Two of these nozzles in each carton gripper turn 6 bar shop air into the jets that draw the vacuum, so 8,000 are needed a year, and each may use up to 150 l/min. The nozzle is pressed into a 10 mm reamed bore in an aluminium block, against a shoulder with a 5 mm air hole in its centre; measured from that shoulder, a 5 mm suction port enters the bore from the side, centred at 14 mm, and the diffuser's mouth, narrowing from 7 to 3 mm, begins at 17 mm.

The throat sets the air use. At 6 bar the flow is choked, and a 1.4 mm hole passes about 127 l/min, inside the limit of 150.

The tip must end close to the diffuser without closing the suction port. I make the nozzle 14 mm long, which leaves 3 mm to the diffuser, and taper the last 5 mm to 4 mm across, so that drawn air can flow round it.

Behind the taper, 8.2 mm of full diameter keeps the jet in line. It is 10.03 mm for a press fit, with a 0.8 mm lead-in at the rear. The fit has to hold the nozzle against at most 55 N of air pressure.

A 5 mm bore from the rear, as wide as the air hole, leaves only half the length to drill at 1.4 mm. C360 brass suits this: it turns and drills cleanly at small sizes, and damp air does not rust it.

The model, in CadQuery:

```python
"""Nozzle."""

import cadquery as cq

JET_BORE = 10
JET_FIT = 0.03
JET_THROAT = 1.4
NOZZLE_LENGTH = 12


def half_section(points):
    """The half section of a round piece, through (radius, z)."""
    return cq.Workplane("XZ").polyline(points).close()


def hole(d, depth):
    """A drilled hole, entering against z at the origin."""
    r = d / 2
    points = [(0, 0.3), (r, 0.3), (r, -depth), (0, -depth - 0.3 * d)]
    return half_section(points).revolve(360, (0, 0, 0), (0, 1, 0))


def nozzle_profile():
    r = (JET_BORE + JET_FIT) / 2
    return [(0, 0), (r - 0.4, 0), (r, 0.8), (r, NOZZLE_LENGTH - 3), (2, NOZZLE_LENGTH + 2), (0, NOZZLE_LENGTH + 2)]


result = (
    half_section(nozzle_profile())
    .revolve(360, (0, 0, 0), (0, 1, 0))
    .cut(hole(5, 7).rotate((0, 0, 0), (1, 0, 0), 180))
    .cut(hole(JET_THROAT, 7).translate((0, 0, NOZZLE_LENGTH + 2)))
)
```
